We need the lid over a motor's encoder: IP42, 50,000 a year, indoors, warm from the motor. Heights are from the rear bracket's face.

That face is 59.6 square with cut-back corners, and has M2.5 threads 4 mm deep at (15.5, 26) and its quarter turns. A 1 mm nitrile gasket lies on it, cut away round the four threads and out to the edge, and should end up 0.8 thick. Inside stand a board 43 across and, on the +y side, a plug whose wires rise to 29. The lid may reach 47.5. The motor's M5 mounting screws, heads 8.5 across at 24.75 by 24.75 in each corner, are tightened from behind, past the lid.

A 6 mm cable leaves on the +y side at height 6. It comes with its rubber grommet already on: neck 8.4 across, round on top and straight-sided from the cable's middle down to the gasket, groove 2.2 wide. The lid must come off without unplugging that cable.

The grommet is already on the cable, so its notch has to be open at the lid's mouth. That also suits the tool: the core shuts off the notch, and a two-plate mould without slides makes the whole part. The notch is 8 wide and squeezes the 8.4 neck.

Walls are 2 mm of glass-filled PBT with 1° of draft. The mouth is 59.5 across, just inside the bracket's edge, and the corners are cut back along the full height for the M5 driver. The roof is 2 mm thick and ends at 34, which leaves 3 mm above the wires.

Four long M2.5 screws run beside the corners through cored ways, with their heads in pockets 5 mm deep. At each screw a foot 0.8 high stands on the bracket. Tightening stops there, so the gasket is always squeezed by a fifth and the plastic isn't bent.

The part in CadQuery (millimetres):

```python
"""Encoder cover.

z runs rearward from the motor's front flange face; the rear bracket's face is at z = MOTOR_L.
"""

import math
import cadquery as cq

WIDTH = 60
MOUNT_PCD = 70
RECESS_R, RIB_R = 5.3, 2  # corner recesses for the screw heads, and their edges
MOTOR_L, BODY_L = 62.5, 96.5
PORT_X, PORT_Y = 15.5, 26  # a screw way beside each recess
ROOT_R = 0.5
DRAFT = 1  # on mouldings
GASKET_SQUEEZED = 0.8
FOOT_D = 2.8
COVER_Z = MOTOR_L + GASKET_SQUEEZED
COVER_STEP, COVER_R = 0.25, 1
COVER_POCKET_D, COVER_HEAD_Z = 6.4, 91.5
COVER_WALL, COVER_INSIDE_R, COVER_BOSS_D, COVER_HOLE, COVER_CORE_D = 2, 0.8, 6.6, 2.9, 3.9
CABLE_Z = 68.5
GROMMET_D = 8


def tan(degrees):
    return math.tan(math.radians(degrees))


def polar(radius, degrees):
    return radius * math.cos(math.radians(degrees)), radius * math.sin(math.radians(degrees))


def pinwheel(x, y):
    """A point and its three copies, a quarter turn apart."""
    return [(x, y), (-y, x), (-x, -y), (y, -x)]


COVER_PORTS = pinwheel(PORT_X, PORT_Y)
MOUNT_HOLES = pinwheel(*polar(MOUNT_PCD / 2, 45))


def all_round(part):
    """A part and its three copies, a quarter turn apart."""
    return cq.Workplane("XY").newObject(
        [part.val().moved(cq.Location((0, 0, 0), (0, 0, 1), 90 * i)) for i in range(4)]
    )


def body_outline(z, inset=0, edge_r=RIB_R):
    """The motor's square section with its four corner recesses, drawn inset from the full WIDTH."""
    side = WIDTH / 2 - inset
    center = MOUNT_HOLES[0][0]
    recess = center - RECESS_R - inset
    quarter = [
        (side, recess - edge_r),
        (side - edge_r, recess),
        (center, recess),
        (recess, center),
        (recess, side - edge_r),
        (recess - edge_r, side),
    ]
    outline = cq.Workplane("XY", origin=(0, 0, z)).moveTo(side, edge_r - recess)
    for a, b, c, d, e, f in zip(*[pinwheel(*p) for p in quarter]):
        outline = (
            outline.lineTo(*a)
            .tangentArcPoint(b, relative=False)
            .lineTo(*c)
            .tangentArcPoint(d, relative=False)
            .lineTo(*e)
            .tangentArcPoint(f, relative=False)
        )
    return outline.close()


def drafted(lower, upper):
    """A solid with straight sides from one outline to the other."""
    return cq.Workplane(obj=cq.Solid.makeLoft([lower.val(), upper.val()], True))


def drafted_body(z0, z1, inset, edge_r=RIB_R):
    """The body outline raised along z, its sides leaning in by the draft angle."""
    lean = (z1 - z0) * tan(DRAFT)
    return drafted(body_outline(z0, inset, edge_r), body_outline(z1, inset + lean, edge_r - lean))


def corner_outline(z, d):
    """Round about a cover screw, and open toward the side and the corner recess."""
    r = d / 2
    x, y = PORT_X + RECESS_R, PORT_Y + RECESS_R
    return (
        cq.Workplane("XY", origin=(0, 0, z))
        .moveTo(PORT_X, PORT_Y - r)
        .lineTo(x, PORT_Y - r)
        .tangentArcPoint((x + r, PORT_Y), relative=False)
        .lineTo(x + r, y)
        .tangentArcPoint((x, y + r), relative=False)
        .lineTo(PORT_X, y + r)
        .tangentArcPoint((PORT_X - r, y), relative=False)
        .lineTo(PORT_X - r, PORT_Y)
        .tangentArcPoint((PORT_X, PORT_Y - r), relative=False)
        .close()
    )


def corner_pocket(z0, z1, d, neutral_z=0):
    """It widens along z by the draft angle, and would measure d at neutral_z."""
    lower, upper = [corner_outline(z, d + 2 * (z - neutral_z) * tan(DRAFT)) for z in (z0, z1)]
    return drafted(lower, upper)


def upright_creases(part):
    """The sharp edges that run along z."""
    faces = part.faces().vals()

    def is_sharp(edge):
        middle = edge.positionAt(0.5)
        one, other = [
            face.normalAt(middle) for face in faces if any(edge.isSame(e) for e in face.Edges())
        ]
        return math.degrees(one.getAngle(other)) > 20

    return part.edges().filter(lambda e: e.BoundingBox().zlen > COVER_WALL and is_sharp(e))


def cover_room():
    """The inside of the cover, with the cored ways of its screws."""
    roof, floor = BODY_L - COVER_WALL, COVER_HEAD_Z - COVER_WALL
    room = (
        drafted_body(COVER_Z, roof, COVER_STEP + COVER_WALL, RIB_R - 0.3)
        # screw bosses, and the walls of the pockets
        .cut(all_round(corner_pocket(COVER_Z, roof, COVER_BOSS_D, neutral_z=COVER_Z)))
        .cut(all_round(corner_pocket(floor, roof, COVER_POCKET_D + 2 * COVER_WALL)))
    )
    room = upright_creases(room).fillet(COVER_INSIDE_R)
    room = room.faces(">Z").edges().fillet(ROOT_R)
    cores = [
        cq.Solid.makeCone(
            COVER_CORE_D / 2, COVER_HOLE / 2, COVER_HEAD_Z - COVER_Z, pnt=cq.Vector(x, y, COVER_Z)
        )
        for x, y in COVER_PORTS
    ]
    return room.union(cq.Workplane("XY").newObject(cores))


def cover_skin():
    return (
        drafted_body(COVER_Z, BODY_L, COVER_STEP)
        .faces(">Z")
        .edges()
        .fillet(COVER_R)
        .cut(all_round(corner_pocket(COVER_HEAD_Z, BODY_L, COVER_POCKET_D)))
    )


def grommet_notch():
    """It widens toward the cover's mouth, for draft."""
    r, flare = GROMMET_D / 2, (CABLE_Z - COVER_Z) * tan(2 * DRAFT)
    return (
        cq.Workplane("XZ", origin=(0, WIDTH / 2, 0))
        .moveTo(r, CABLE_Z)
        .lineTo(r + flare, COVER_Z)
        .lineTo(-r - flare, COVER_Z)
        .lineTo(-r, CABLE_Z)
        .threePointArc((0, CABLE_Z + r), (r, CABLE_Z))
        .close()
        .extrude(2 * COVER_WALL)
    )


def cover_foot():
    core = (
        cq.Workplane("XY", origin=(PORT_X, PORT_Y, MOTOR_L))
        .circle(COVER_CORE_D / 2)
        .extrude(GASKET_SQUEEZED)
    )
    return (
        corner_outline(MOTOR_L, FOOT_D)
        .extrude(GASKET_SQUEEZED)
        .intersect(body_outline(MOTOR_L, COVER_STEP).extrude(GASKET_SQUEEZED))
        .cut(core)
    )


cover = (
    cover_skin()
    .cut(cover_room())
    .cut(grommet_notch())
    .union(all_round(cover_foot()))  # feet
)

result = cover
```
